- Carries the two wheels of a 28 g toy airplane and softens its landings.
- Datum: centreline of the nose cowl's rear edge, at groove height; x forward.
- Two grooves in the cowl, 0.95 mm high at the mouth, face each other and open to the rear. Their floors are 9.8 mm apart at the mouth and close in slightly forward. Their height closes in too, to 0.8 mm at x 7 and 0.74 mm at x 10. The cowl's chin ends them at about x 11.
- The foam belly begins at x −3.8; the legs leave through the gap ahead of it.
- Wheels: 22.5 mm across, with a 1.0 mm bore and a hub 5 mm wide. They must turn freely and stay on.
- The propeller's lowest point is 60 mm below the datum. It must clear the floor by 25 mm, also when a landing pushes the wheels back.
- 100,000 a year.

I form tongue, legs and axles from one 0.8 mm wire of spring steel 301. It suits the grooves as far as x 7 and leaves the wheels 0.2 mm of play.

The top loop is bent forward into a tongue 9 mm long. It is 10.1 mm wide over the wire at the grooves' mouth, against 9.8 mm between their floors, so it springs outward and grips. Its front is narrower and enters easily. The belly's front edge keeps it from backing out.

The grooves' height sets the tongue's length. Beyond x 7 they are lower than the wire: a tongue 13 mm long would jam about 3 mm short of its seat, with 0.07 mm too little height at its front. At 9 mm it ends at x 6.4, where the grooves are still 0.82 mm high.

The axles lie 100.5 mm below the grooves, which leaves about 52 mm under the propeller. With the wheels pushed 60 mm back, some 25 mm remains. The wire then sees 1.5 × 190,000 × 0.8 × 60 / 103² ≈ 1,300 MPa, about where it takes a set, so a harder landing leaves the legs bent.

The wheels stand 58 mm apart. Each has about 6 mm of straight axle for its 5 mm hub. The ends are turned up once the wheels are on.

The model, in CadQuery:

```python
"""Gear wire. The origin lies 15.5 mm above the brief's datum; x forward, z up."""

from math import sin, tan
import cadquery as cq

WIRE_D, WIRE_R, GEAR_X, GEAR_HALF = 0.8, 1.6, -3, 4.8
GEAR_TOP, TONGUE_X, TONGUE_HALF = -15.5, 6, 4.3  # the wire's top loop is bent forward into a tongue; beyond x 7 the grooves are too low for it
AXLE_X, AXLE_Z, HALF_TRACK, AXLE, UPTURN = -10.5, -116, 29, 9, 4


def gear_points():
    """Corners of the gear wire, from one end to the other."""
    inner, outer = HALF_TRACK - AXLE / 2, HALF_TRACK + AXLE / 2
    end = [(AXLE_X, outer, AXLE_Z), (AXLE_X - UPTURN, outer, AXLE_Z + UPTURN)]
    left = [(TONGUE_X, TONGUE_HALF, GEAR_TOP), (GEAR_X, GEAR_HALF, GEAR_TOP), (AXLE_X, inner, AXLE_Z), *end]
    return [cq.Vector(x, -y, z) for x, y, z in left[::-1]] + [cq.Vector(*p) for p in left]


def rounded_path(points, radius):
    """Polyline through the points, with an arc of the given radius at each corner."""
    edges, start = [], points[0]
    for before, corner, after in zip(points, points[1:], points[2:]):
        u, v = (before - corner).normalized(), (after - corner).normalized()
        half = u.getAngle(v) / 2
        arc_start = corner + u * (radius / tan(half))
        arc_mid = corner + (u + v).normalized() * (radius / sin(half) - radius)
        arc_end = corner + v * (radius / tan(half))
        edges.append(cq.Edge.makeLine(start, arc_start))
        edges.append(cq.Edge.makeThreePointArc(arc_start, arc_mid, arc_end))
        start = arc_end
    edges.append(cq.Edge.makeLine(start, points[-1]))
    return cq.Wire.assembleEdges(edges)


points = gear_points()
diameter = WIRE_D
radius = WIRE_R

result = (
    cq.Workplane(cq.Plane(origin=points[0], xDir=(0, 1, 0), normal=points[1] - points[0]))
    .circle(diameter / 2)
    .sweep(rounded_path(points, radius), transition="transformed")
)
```
